Shaft of a joint servo motor: 25 N m peak, 4,500 rpm, both ways. Positions in mm behind the flange face:

| Neighbour | Where |
|---|---|
| Pinion, 14 mm shank, 24 long, pressed in and held by an axial M5 x 55 screw | nose at -24 |
| Two seal lips on 28 mm, in oil | between -12 and 15 |
| Bearing, bore 30, 16 wide, locating; a circlip holds it | from 21 |
| Rotor core with end plates, bore 32, pressed on | 50 to 123 |
| Brake hub, bore 22, 6 mm key, circlip | 126.6 to 142.6 |
| Bearing, bore 17, 12 wide | from 166 |
| Resolver, bore 10, with an M8 x 1 nut | 182 to 198 |

The tooth force is 2.96 kN at -31.75. The seals must pass over the nose, and a puller must be able to grip it. 3,000 a year.

Between the bearings the moment peaks near the front one. In its grinding relief, 29.4 mm across, 172 N m gives 69 MPa. 42CrMo4 carries that easily, and it also hardens by induction under the seal lips, where the surface is ground to Ra 0.4.

A 38 mm collar between front bearing and rotor is the shoulder for both. From there the seats step down rearward, 32, 22, 17, 10 and M8, so each part slides freely as far as its own seat. Forward, the 30 mm journal drops to 28 and the nose to 27 mm, which lets bearing and seals pass.

The nose is bored 14 mm, 26 deep, which leaves 2 mm beyond the shank. Behind its 3 mm collar a 24 mm neck gives a puller its grip. Run-outs at the bearing shoulders let the grinding wheel finish each seat.

CAD program (CadQuery, mm):

```python
"""Shaft. z = 0 lies in the flange face."""

import math
import cadquery as cq

LEAD_IN = 0.5
CLEAR = {4: 4.5, 5: 5.5, 6: 6.6}  # clearance holes, ISO 273
PITCH = {4: 0.7, 5: 0.8, 6: 1, 8: 1, 14: 1.5}  # M8 and M14 are fine threads
OUTER_SEAL, INNER_SEAL = (28, 52, 7), (28, 47, 7)  # DIN 3760
Z_INNER_SEAL = 10
FRONT_BEARING, REAR_BEARING = (30, 62, 16), (17, 40, 12)  # 6206 and 6203
Z_FRONT_BEARING, Z_REAR_BEARING = 21, 166
Z_STACK = 54
CORE_BORE = 32
BALANCE_T = 4
CORE_PRESS = 0.06
BEARING_PRESS = 0.005
Z_NOSE, PULLER_D, PULLER_L, NECK_D, NECK_L = -24, 27, 3, 24, 5  # a puller grips behind the nose's collar
COLLAR_D, HUB_SEAT_D, RESOLVER_STOP_D, TAIL_M, Z_TAIL = 38, 22, 15, 8, 208  # the hub's seat is also the 6203's shoulder, 21.2 at least
FRONT_CLIP, HUB_CLIP = (28.6, 1.6, 1.5), (21, 1.3, 1.2)  # DIN 471: groove, its width, ring
KEY_W = 6
KEY_L = 14
KEY_IN_SHAFT = 3.5
RELIEF_W = 2
RELIEF_H = 0.3
SHANK_D = 14
SOCKET_L = 26
Z_PINION_THREAD = 15.5
BRAKE_L = 20
Z_BRAKE_BACK = 165
AIR_GAP = 0.2
PRESSURE_T = 4.7
HUB_L = 16
HUB_REACH = 2.5  # through the disc and into the pressure plate's bore, so that no end play lets the plate land on it
Z_BRAKE_BODY = Z_BRAKE_BACK - BRAKE_L
Z_PRESSURE = Z_BRAKE_BODY - AIR_GAP - PRESSURE_T
Z_HUB = Z_PRESSURE + HUB_REACH - HUB_L
RESOLVER_BORE = 10
RESOLVER_L = 16
Z_RESOLVER = 182


def slope(angle):
    return math.tan(math.radians(angle))


def turned(points):
    """A solid revolved about the z axis from a section through points (radius, z)."""
    return cq.Workplane("XZ").polyline(points).close().revolve(360, (0, 0, 0), (0, 1, 0))


def core_d(thread):
    return thread - PITCH[thread]


def tapped_hole(thread, depth):
    """A blind thread down from the origin, drilled three pitches deeper."""
    drilled = depth + 3 * PITCH[thread]
    return turned([(0, 0), (thread / 2, 0), (thread / 2, -depth), (core_d(thread) / 2, -depth), (core_d(thread) / 2, -drilled), (0, -drilled - core_d(thread) / 2 * slope(20))])


PINION_TAP = 8.5
Z_SEAL_STOP = Z_INNER_SEAL + INNER_SEAL[2]
Z_COLLAR = Z_FRONT_BEARING + FRONT_BEARING[2]
Z_CORE_SEAT = Z_STACK - BALANCE_T
Z_TAIL_THREAD = Z_RESOLVER + RESOLVER_L - 1
Z_KEY = Z_HUB + HUB_L / 2
SEAL_D = OUTER_SEAL[0]
FRONT_JOURNAL, REAR_JOURNAL, CORE_SEAT_D = FRONT_BEARING[0] + BEARING_PRESS, REAR_BEARING[0] + BEARING_PRESS, CORE_BORE + CORE_PRESS
HUB_JOURNAL, RESOLVER_JOURNAL = HUB_SEAT_D - 0.02, RESOLVER_BORE - 0.02
Z_NECK = Z_NOSE + PULLER_L
Z_SEAL_SEAT = Z_NECK + NECK_L
SHAFT_FRONT = [(PULLER_D / 2 - LEAD_IN, Z_NOSE), (PULLER_D / 2, Z_NOSE + LEAD_IN), (PULLER_D / 2, Z_SEAL_SEAT), (SEAL_D / 2, Z_SEAL_SEAT + 1.5), (SEAL_D / 2, Z_SEAL_STOP - 1.5),
               (FRONT_JOURNAL / 2, Z_SEAL_STOP), (FRONT_JOURNAL / 2, Z_COLLAR), (COLLAR_D / 2 - LEAD_IN, Z_COLLAR), (COLLAR_D / 2, Z_COLLAR + LEAD_IN), (COLLAR_D / 2, Z_CORE_SEAT)]
SHAFT_REAR = [(CORE_SEAT_D / 2, Z_CORE_SEAT), (CORE_SEAT_D / 2, Z_HUB - 1.5), (CORE_SEAT_D / 2 - LEAD_IN, Z_HUB), (HUB_JOURNAL / 2, Z_HUB), (HUB_JOURNAL / 2, Z_REAR_BEARING - 0.3), (HUB_JOURNAL / 2 - 0.3, Z_REAR_BEARING),
              (REAR_JOURNAL / 2, Z_REAR_BEARING), (REAR_JOURNAL / 2, Z_RESOLVER - 3.5), (RESOLVER_STOP_D / 2, Z_RESOLVER - 1.5), (RESOLVER_STOP_D / 2, Z_RESOLVER),
              (RESOLVER_JOURNAL / 2, Z_RESOLVER), (RESOLVER_JOURNAL / 2, Z_TAIL_THREAD - LEAD_IN), (RESOLVER_JOURNAL / 2 - LEAD_IN, Z_TAIL_THREAD), (TAIL_M / 2, Z_TAIL_THREAD), (TAIL_M / 2, Z_TAIL - 0.7), (TAIL_M / 2 - 0.7, Z_TAIL)]
SHAFT_GROOVES = [(NECK_D, Z_NECK, NECK_L), (FRONT_CLIP[0], Z_FRONT_BEARING - FRONT_CLIP[1], FRONT_CLIP[1]), (FRONT_BEARING[0] - 2 * RELIEF_H, Z_COLLAR - RELIEF_W, RELIEF_W),  # floor, from, width
                 (HUB_CLIP[0], Z_HUB + HUB_L, HUB_CLIP[1]), (REAR_BEARING[0] - 2 * RELIEF_H, Z_REAR_BEARING, RELIEF_W), (TAIL_M - 1.5, Z_TAIL_THREAD, RELIEF_W)]
SHAFT_SOCKET = [(SHANK_D / 2 + LEAD_IN, Z_NOSE), (SHANK_D / 2, Z_NOSE + LEAD_IN), (SHANK_D / 2, Z_NOSE + SOCKET_L)]
TAIL_CENTRE_D = 3

shaft = turned([(0, Z_NOSE + SOCKET_L), *SHAFT_SOCKET[::-1], *SHAFT_FRONT, *SHAFT_REAR, (TAIL_CENTRE_D / 2, Z_TAIL), (0, Z_TAIL - TAIL_CENTRE_D / 2 / slope(30))])
for floor, z, width in SHAFT_GROOVES:
    shaft = shaft.cut(cq.Workplane("XY", origin=(0, 0, z)).circle(COLLAR_D / 2).circle(floor / 2).extrude(width))

keyway = (
    cq.Workplane("XZ", origin=(0, HUB_SEAT_D / 2 - KEY_IN_SHAFT, Z_KEY))
    .slot2D(KEY_L, KEY_W, 90)
    .extrude(-KEY_W)
)
pinion_clearance = cq.Workplane("XY", origin=(0, 0, Z_NOSE)).circle(CLEAR[5] / 2).extrude(Z_PINION_THREAD - Z_NOSE)
pinion_thread = tapped_hole(5, PINION_TAP).rotate((0, 0, 0), (1, 0, 0), 180).translate((0, 0, Z_PINION_THREAD))

result = shaft.cut(keyway).cut(pinion_clearance).cut(pinion_thread)
```
